- Closes the right side of a front cover that hides batteries and electronics on a hanging feed hopper.
- Datum: the hopper's front face and centre line; heights from the underside of the cross-belt housing below the hopper, not from the spout, which hangs lower.
- Cover face: 1 mm sheet, 124 ahead of the hopper. Its right edge is 220 from the centre above height 580, and narrows to 184 at 415.
- From there the sheet slopes back to the hopper at height 153, where its edge is 183 out. A flat lid closes the top at 950.
- Hopper flange: outer edge 307 out above 580, narrowing to 204 at 153. M6 threads at (293, 935), (293, 598) and (247, 390), across and up.
- The cover comes off for service, complete with its panel.
- Splashes, dust, cows brushing past.
- 200 a year.

Service means the cheek stays with the cover and only screws to the hopper. So it has tabs at the front for a permanent joint, and flanges at the back for screws.

It is 1 mm 304, laser-cut and folded. The main wall runs from the face's edge outwards to the hopper, 57 mm wider at the back than at the front. Below 580 the cover narrows, so the wall has a slight fold at that height, and tabs and flanges are split there so that each lies on a flat facet.

The tabs are 22 mm wide and lie behind the face and the sloping chin, with 4.3 mm holes for six rivets: the front sheet covers the cut edges. The top edge stops 0.1 mm under the lid, for a laser weld.

The flanges turn outwards onto the hopper and end 1 mm inside its edge. Their 7 mm holes give M6 screws half a millimetre all round, which folded sheet needs. There is a small notch in the lower flange at height 372.

CAD program (FreeCAD, mm):

```python
"""Right cheek. Riveted behind the face and the chin, and laser-welded along the lid."""

import math
import FreeCAD as App
import Part
from FreeCAD import Vector

SKIN = 1
BEND = 1.25  # inside radius, in thicknesses
SHEET_CLEAR = 7  # M6 across bends
RIVET_HOLE = 4.3
HALF = 307
FOOT = 200
Z_FOOT = 135
Z_KNEE = 580
END_FLANGE = 28
NOSE_Y, NOSE_HALF, CHEEK_SPREAD, CHEEK_TAPER = -124, 220, 57, 0.22
COVER_TOP, Z_CREASE, Z_LIP = 950, 415, 153
COVER_SCREW_Z, COVER_RIVET_Z, COVER_TAB = (935, 598, 390), (929, 759, 595, 564), 22
CHIN_RIVET_Z, FLANGE_NOTCH_Z = (392, 198), 372
WALL_LEAN = math.atan2(HALF - FOOT, Z_KNEE - Z_FOOT)
CHIN_LEAN = math.atan2(-SKIN - NOSE_Y, Z_CREASE - Z_LIP)
FRONT = Vector(0, -1, 0)


def side_x(z):
    """Half the hopper's width at a height."""
    return min(HALF, FOOT + (z - Z_FOOT) * math.tan(WALL_LEAN))


def nose_x(z):
    """Half the width of the cover's face at a height."""
    return NOSE_HALF - CHEEK_TAPER * max(0, Z_KNEE - z)


def root_x(z):
    """Half the cover's width where its cheeks meet the hopper."""
    return nose_x(z) + CHEEK_SPREAD


def chin_edge(z, inward):
    """A point on the cover's chin at a height, in from its side edge."""
    share = (Z_CREASE - z) / (Z_CREASE - Z_LIP)
    return Vector(nose_x(z) + share * CHEEK_SPREAD - inward, NOSE_Y + (Z_CREASE - z) * math.tan(CHIN_LEAN), z)


COVER_SCREWS = [(Vector(side_x(z) - END_FLANGE / 2, -SKIN, z), FRONT) for z in COVER_SCREW_Z]
CHIN_OUT = Vector(0, -math.cos(CHIN_LEAN), -math.sin(CHIN_LEAN))
CHEEK_RIVETS = [*[(Vector(nose_x(z) - COVER_TAB / 2, NOSE_Y, z), FRONT) for z in COVER_RIVET_Z],
                *[(chin_edge(z, COVER_TAB / 2), CHIN_OUT) for z in CHIN_RIVET_Z]]


def rim_edges(rim):
    return list(zip(rim, rim[1:] + rim[:1]))


def rim_normal(rim):
    return sum((a.cross(b) for a, b in rim_edges(rim)), Vector()).normalize()


def rim_face(rim):
    return Part.Face(Part.makePolygon(rim + rim[:1]))


def set_back(rim, point, inward):
    """What is left of a facet behind the line where a bend begins."""
    kept = []
    for a, b in rim_edges(rim):
        depth_a, depth_b = (a - point).dot(inward), (b - point).dot(inward)
        if depth_a > 0:
            kept.append(a)
        if depth_a * depth_b < 0:
            kept.append(a + (b - a) * (depth_a / (depth_a - depth_b)))
    return kept


def folded(t, base, *flanges):
    """A base facet with edge flanges. The base's corners run anticlockwise as seen on the face that they give,
    and the metal lies behind it. Each flange starts with its bend line, on an edge of an earlier facet."""
    rims = [list(facet) for facet in (base, *flanges)]
    flats, bends = list(rims), []
    for k, flange in enumerate(flanges, 1):
        start, line = flange[0], (flange[1] - flange[0]).normalize()
        parent, way = next((i, (b - a).normalize()) for i in range(k) for a, b in rim_edges(rims[i])
                           if (a - start).cross(line).Length + (b - start).cross(line).Length < 1e-6)
        flats[k] = rims[k] = rims[k][::-1] if line.dot(way) > 0 else rims[k]
        face, next_face = rim_normal(rims[parent]), rim_normal(rims[k])
        inward, onward, angle = face.cross(way), way.cross(next_face), face.getAngle(next_face)
        turn = 1 if onward.dot(face) < 0 else -1
        face_radius = BEND * t + t * (turn > 0)
        tangent = face_radius * math.tan(angle / 2)
        ends = (start + inward * tangent, start + onward * tangent)
        flats[parent], flats[k] = set_back(flats[parent], ends[0], inward), set_back(flats[k], ends[1], onward)
        bends.append(((parent, k), ends, way, face, math.degrees(angle), ends[0] - face * (turn * face_radius), way * turn))
    solids = [rim_face(flat).extrude(rim_normal(flat) * -t) for flat in flats]
    for pair, ends, way, face, angle, centre, axis in bends:
        spans = [[(p - end).dot(way) for p in flats[i] if (p - end).cross(way).Length < 1e-6] for i, end in zip(pair, ends)]
        a, b = ends[0] + way * max(map(min, spans)), ends[0] + way * min(map(max, spans))
        solids.append(rim_face([a, b, b - face * t, a - face * t]).revolve(centre, axis, angle))
    return solids[0].multiFuse(solids[1:], 1e-5).removeSplitter()


def nose(z, inward=0):
    return Vector(nose_x(z) - inward, NOSE_Y + SKIN, z)

def root(z):
    return Vector(root_x(z), -SKIN, z)

def under_chin(z, inward=0):
    point = root(heel) + (nose(crease) - root(heel)) * ((z - heel) / (crease - heel))
    return point - Vector(inward, 0, 0)

def hole(place, diameter):
    point, out = place
    return Part.makeCylinder(diameter / 2, 4, point, out * -1)

top, heel, crease = COVER_TOP - SKIN - 0.1, Z_LIP + SKIN / math.sin(CHIN_LEAN), Z_CREASE + SKIN * math.tan(CHIN_LEAN / 2)
upper = [nose(Z_KNEE), root(Z_KNEE), root(top), nose(top)]
lower = [nose(Z_KNEE), root(Z_KNEE), root(heel), nose(crease)]
tabs = [[edge(z0), edge(z1), edge(z1, COVER_TAB), edge(z0, COVER_TAB)]
        for edge, z0, z1 in ((nose, Z_CREASE + 8, Z_KNEE - 3), (nose, Z_KNEE + 3, top - 4), (under_chin, Z_LIP + 25, Z_CREASE - 12))]
flanges = [[root(z0), root(z1), Vector(side_x(z1) - 1, -SKIN, z1), Vector(side_x(z0) - 1, -SKIN, z0)]
           for z0, z1 in ((heel + 4, Z_KNEE - 2), (Z_KNEE + 2, top))]
cheek = folded(SKIN, upper, lower, *tabs, *flanges)
notch = Part.makeBox(END_FLANGE, 4 * SKIN, 4, Vector(root_x(FLANGE_NOTCH_Z) + 4, -2 * SKIN, FLANGE_NOTCH_Z - 2))
cheek = cheek.cut([notch,
                   *[hole(place, RIVET_HOLE) for place in CHEEK_RIVETS],
                   *[hole(place, SHEET_CLEAR) for place in COVER_SCREWS]])

result = cheek
Part.show(result)
```
